A small worm wheel swings the thumb of a prosthetic hand sideways through 68° and locks it there.

Heights count from the wheel's mid-plane, along the shaft.
- Worm: hardened steel, single start, axis 10.3 mm away at mid-plane. Pitch diameter 8, outside 9.4, lead 2.2, pressure angle 25°.
- Shaft: 5 mm, enters from below and ends at 9.3. It has a 2 mm cross hole at 7.5 for a grooved pin 10 mm long.
- Lower bearing bush: top face at −3.2.
- Housing bore round the wheel: 15 mm.
- Angle sensor: its board lies at 14.4, parts downward. It needs a 5 × 2 mm disc magnet on the shaft's axis, with its top near 11.5.

Torque: 0.65 N m held, 0.5 N m driven. Greased, dry surroundings. Five wheels a year cover production.

Centre distance and worm fix the pitch diameter at 2 × 10.3 − 8 = 12.6 mm, which is 18 teeth of module 0.7. Holding 0.65 N m puts 103 N on the teeth. Phosphor bronze slides well on hardened steel, and the rim is throated so that the teeth wrap the worm and touch along a line.

The blank is turned in one chucking. Only nine tooth gaps are then cut, 20° apart, as the wheel never swings more than 68°. The rim is 14.4 mm across and clears the housing by 0.3 mm; the 6 mm face leaves 0.2 mm to the bush.

A 9 mm hub rises to 11.5 mm. The cross pin passes through it and takes 130 N at each side of the shaft, or 41 MPa in shear. The bore runs right through. Above the shaft's end it forms a pocket for the magnet, which centres the magnet without another part.

The part in FreeCAD (millimetres):

```python
"""Swing wheel. The top of its bore holds the magnet that tells the swing's angle."""

import FreeCAD as App
import Part
from FreeCAD import Vector
from math import acos, atan2, cos, degrees, hypot, radians, sin, sqrt, tan, tau

METAL_PRESS = 0.02
LEAD_IN = 0.3
DOWEL_D = 2
MODULE = 0.7
PRESSURE_ANGLE = 25
WORM_PITCH_D = 8
BACKLASH = 0.09
TIP_PLAY = 0.1
WORM_LEAD = 2.2
WORM_D = WORM_PITCH_D + 2 * MODULE
THROAT_R = WORM_PITCH_D / 2 - MODULE
LARGE_BUSH = (5, 9, 5)
WHEEL_RIM = 0.9
WHEEL_GAPS = 9
SWING_TEETH = 18
SWING_FACE = 6
SWING_HUB_D = 9
SWING_HUB_TOP = 11.5
SWING_PIN_Z = 7.5


def polar(r, angle):
    return r * cos(radians(angle)), r * sin(radians(angle))


def seat(part, at, along, d, depth):
    """A hole with a lead-in."""
    part = part.cut(Part.makeCylinder(d / 2, depth, at, along))
    return part.cut(Part.makeCone(d / 2 + LEAD_IN, d / 2 - LEAD_IN, 2 * LEAD_IN, at, along))


def wheel_rim(teeth):
    return MODULE * teeth / 2 + WHEEL_RIM


def gap_angles(teeth):
    return [360 * (k - WHEEL_GAPS // 2) / teeth for k in range(WHEEL_GAPS)]


def tooth_gap(teeth):
    """What the worm's thread sweeps out of a wheel: in each plane across the face the thread is a rack that rolls on the pitch circle."""
    pitch, crest, top = MODULE * teeth / 2, WORM_D / 2 + TIP_PLAY, wheel_rim(teeth) + 0.5
    centre = pitch + WORM_PITCH_D / 2

    def swept(x, z, r, way):
        """The angle at which one point of the thread's flank crosses that radius of the wheel."""
        half = WORM_LEAD / 4 + BACKLASH / 2 - (hypot(centre - x, z) - WORM_PITCH_D / 2) * tan(radians(PRESSURE_ANGLE))
        turn = acos(min(x / r, 1))
        return degrees((half + way * WORM_LEAD * atan2(z, centre - x) / tau) / pitch + abs(turn - r * sin(turn) / pitch))

    def flank(z, way):
        floor, shares = centre - sqrt(crest**2 - z**2), [0, 0.1, 0.25, 0.5, 0.75, 1]
        points = []
        for share in shares:
            r = floor + (top - floor) * share
            angle = way * max(swept(floor + (r - floor) * k / 30, z, r, way) for k in range(31))
            points.append(Vector(*polar(r, angle), z))
        curve = Part.BSplineCurve()
        curve.interpolate(Points=points, Parameters=[float(share) for share in shares])
        return curve

    sections = []
    for k in range(-4, 5):
        left, right = flank(0.2 * crest * k, -1), flank(0.2 * crest * k, 1)
        sections.append(Part.Wire([
            left.toShape(),
            Part.LineSegment(left.EndPoint, right.EndPoint).toShape(),
            right.toShape(),
            Part.LineSegment(right.StartPoint, left.StartPoint).toShape(),
        ]))
    return Part.makeLoft(sections, True, False, False, 8)


def wheel_teeth(teeth, low, high):
    """A throated rim, whose teeth wrap the worm and touch it along a line."""
    gap = tooth_gap(teeth)
    rim = Part.makeCylinder(wheel_rim(teeth), high - low, Vector(0, 0, low))
    rim = rim.cut(Part.makeTorus((MODULE * teeth + WORM_PITCH_D) / 2, THROAT_R))
    for angle in gap_angles(teeth):
        rim = rim.cut(gap.rotated(Vector(0, 0, 0), Vector(0, 0, 1), angle))
    return rim


teeth, r = wheel_teeth(SWING_TEETH, -SWING_FACE / 2, SWING_FACE / 2), SWING_HUB_D / 2
hub = Part.makeCylinder(r, SWING_HUB_TOP - LEAD_IN - SWING_FACE / 2, Vector(0, 0, SWING_FACE / 2))
hub_end = Part.makeCone(r, r - LEAD_IN, LEAD_IN, Vector(0, 0, SWING_HUB_TOP - LEAD_IN))
wheel = teeth.multiFuse([hub, hub_end]).removeSplitter()
wheel = seat(wheel, Vector(0, 0, -SWING_FACE / 2), Vector(0, 0, 1), LARGE_BUSH[0], SWING_FACE + SWING_HUB_TOP)
wheel = wheel.cut(Part.makeCylinder((DOWEL_D - METAL_PRESS) / 2, 2 * r + 2, Vector(-r - 1, 0, SWING_PIN_Z), Vector(1, 0, 0)))

result = wheel.removeSplitter()
Part.show(result)
```
